- Job: carry the bumper of a pallet wrapper, on both sides of its steering yoke.
- Datum: the member's own middle, 71 mm above the floor.
- Above it stand two upright 8 mm steel plates of the yoke. Their outer faces are 76 mm apart and their lower edges 87 mm above the floor. The member crosses them 12 degrees off square, and off its middle: along it, their outer faces lie 7 mm to the machine's left of the middle and 71 mm to the right.
- At its ends stand two 8 mm plates, square to the member, with 419 mm between their inner faces.
- A 4 mm cable runs along the front in two bought clips. Their M4 screws sit 90 mm either side of the middle, 4 mm above it.
- Load: 420 N rearward on one bumper leg, 277 mm from the middle.
- Quantity: 1,500 a year, in dirt near the floor.

A hit on one side bends the member where it leaves the yoke, and most on the left, where it reaches out further: 420 N x (277 - 7) mm = 113 N m. Square tube suits this, because the yoke's plates and the end plates all find flat faces to weld to, even 12 degrees off square.

I take S235 tube of 31.75 mm with a 3 mm wall. Its section modulus is 2,764 mm³, so the stress is 41 MPa. With its middle at 71 mm, the tube's top just meets the plates' lower edges at 87 mm.

The tube is sawn square to 419 mm, so the end plates close it and keep dirt out once welded. Two M4 threads go through the front wall only. In 3 mm of steel they have four turns, enough for cable clips, and the clips need no nuts inside the closed tube.

The model, in FreeCAD:

```python
"""Cross member. The origin lies on the floor, 150 mm behind the member's middle; x runs along the member to the left, and the front is -y."""

import FreeCAD as App
import Part
from FreeCAD import Vector

T6 = 6.35
T8 = 7.94
SQUARE, SQUARE_R, TUBE_WALL = 31.75, 5, 3  # square tube: outside, corner radius, wall
BUMPER_X = 277
BUMPER_W = 56
CROSS_Y = -150
CROSS_Z = 71
CLIP_X = 90
CLIP_Z = 75
MOUNT = (25, 25)

CARRIER_X = BUMPER_X - BUMPER_W / 2 - T6
CROSS_HALF = CARRIER_X - MOUNT[1] - T8


def square_bar(size, r):
    """A solid square bar along the member, with its long edges rounded."""
    corner = Vector(-CROSS_HALF, CROSS_Y - size / 2, CROSS_Z - size / 2)
    bar = Part.makeBox(2 * CROSS_HALF, size, size, corner)
    return bar.makeFillet(r, [e for e in bar.Edges if e.BoundBox.XLength > CROSS_HALF])


tube = square_bar(SQUARE, SQUARE_R).cut(square_bar(SQUARE - 2 * TUBE_WALL, SQUARE_R - TUBE_WALL))
for s in (1, -1):
    tube = tube.cut(Part.makeCylinder(4 / 2, SQUARE, Vector(s * CLIP_X, CROSS_Y - SQUARE, CLIP_Z), Vector(0, 1, 0)))

result = tube
Part.show(result)
```
